Design the shaft of an outrunner motor that carries a drone's propeller. Heights are from the motor's foot.

- Two 10 × 22 × 6 mm ball bearings sit at 5 to 11 mm and 29 to 35 mm. Their inner rings must not creep. A spacer 18 mm long, with a 10.2 mm bore, stands between these rings.
- The rotating bell has a 10 mm bore from 36.5 to 43 mm, with a recess 14.5 mm wide and 1.5 mm deep in its top. A 1.5 mm shim lies between bell and upper bearing.
- The propeller, with a 10 mm bore and a 6 mm thick hub, sits on the bell at 43 mm and is screwed to it, so torque bypasses the shaft. A 2 mm clamp plate with a 10.3 mm bore lies on top. The shaft centres the propeller.
- Lift of 85 N pulls the bell upward. The shaft must hold it down through the lower bearing, under which a second 1.5 mm shim fits.
- Nothing may stick out below the foot. Spray and rain get in.
- 1,200 a year.

Every working surface is round and on one axis, so the shaft is turned, in stainless 303 because spray reaches it.

Lift should not hang on a press fit. A head 14 mm across and 1.4 mm thick sits in the bell's recess, so the bell pulls up on solid metal. A 1.5 mm head would fill the recess's full depth, and one that came out any thicker would lift the propeller off the bell. So the head is held to 1.4 ±0.05 mm, with its top at 42.9 mm, and the bell's designer is asked to hold the recess to 1.5 ±0.05 mm. The thickest head in the shallowest recess, both 1.45 mm, then comes just flush. The force runs down the shaft to a 1 mm circlip, through the lower shim and into the lower bearing's inner ring. The clip's top meets the shim at 3.5 mm. The groove is 9.6 mm in diameter and 1.1 mm wide, from 2.5 to 3.6 mm, and carries the clip on its lower wall. It lies below both bearings, out of the bending.

One nominal diameter of 10 mm serves three fits. The journal is 10.005 mm, a light press in the bearings. Turning alone doesn't reliably hold such a fit, so the bearing seats are ground to k5, 10.001 to 10.007 mm. Inside the bell it grows to 10.03 mm, so the bell is pressed on. Above the head it drops to 9.94 mm, so the propeller slips on by hand. That pilot stands 7 mm above the bell, which passes the 6 mm hub and enters the clamp plate. The lower end stops at 1.2 mm.

The model, in build123d:

```python
"""Motor shaft."""

from build123d import *

MOTOR_H = 43
SHAFT_D = 10
BEARING_Z = 5
SHIM, CIRCLIP_T, CIRCLIP_GROOVE, SHAFT_END = (13, 10.1, 1.5), 1, (9.6, 1.1), 1.2  # circlip to DIN 471; the lower shim is picked to leave no end play
JOURNAL_K5 = SHAFT_D + 0.005
BELL_CEILING = 36.5
SHAFT_HEAD, SHAFT_PRESS, PILOT_H = (14, 1.4), 0.03, 7
HEAD_TOP = MOTOR_H - 0.1  # below the bell's top, so that the head can't lift the propeller


def outline(points, plane=Plane.XY):
    """A closed sketch through (x, y) or (x, y, corner radius)."""
    with BuildSketch(plane) as sketch:
        Polygon(*[p[:2] for p in points], align=None)
        for x, y, radius in (p for p in points if len(p) == 3):
            fillet(sketch.vertices().sort_by_distance((x, y, 0))[0], radius)
    return sketch.sketch


SHAFT_PILOT = [(SHAFT_D / 2 - 0.55, MOTOR_H + PILOT_H), (SHAFT_D / 2 - 0.03, MOTOR_H + PILOT_H - 0.5), (SHAFT_D / 2 - 0.03, HEAD_TOP), (SHAFT_HEAD[0] / 2, HEAD_TOP)]
SHAFT_JOURNAL = [(SHAFT_D / 2 - 0.5, SHAFT_END), (JOURNAL_K5 / 2, SHAFT_END + 0.5), (JOURNAL_K5 / 2, BELL_CEILING), ((SHAFT_D + SHAFT_PRESS) / 2, BELL_CEILING + 0.5),
                 ((SHAFT_D + SHAFT_PRESS) / 2, HEAD_TOP - SHAFT_HEAD[1]), (SHAFT_HEAD[0] / 2, HEAD_TOP - SHAFT_HEAD[1])]
CIRCLIP_SEAT = BEARING_Z - SHIM[2]

with BuildPart() as shaft:
    revolve(outline([(0, SHAFT_END), *SHAFT_JOURNAL, *SHAFT_PILOT[::-1], (0, MOTOR_H + PILOT_H)], Plane.XZ))
    with BuildSketch(Plane.XZ):
        with Locations((CIRCLIP_GROOVE[0] / 2, CIRCLIP_SEAT - CIRCLIP_T)):
            Rectangle(1, CIRCLIP_GROOVE[1], align=(Align.MIN, Align.MIN))
    revolve(mode=Mode.SUBTRACT)

result = shaft.part
```
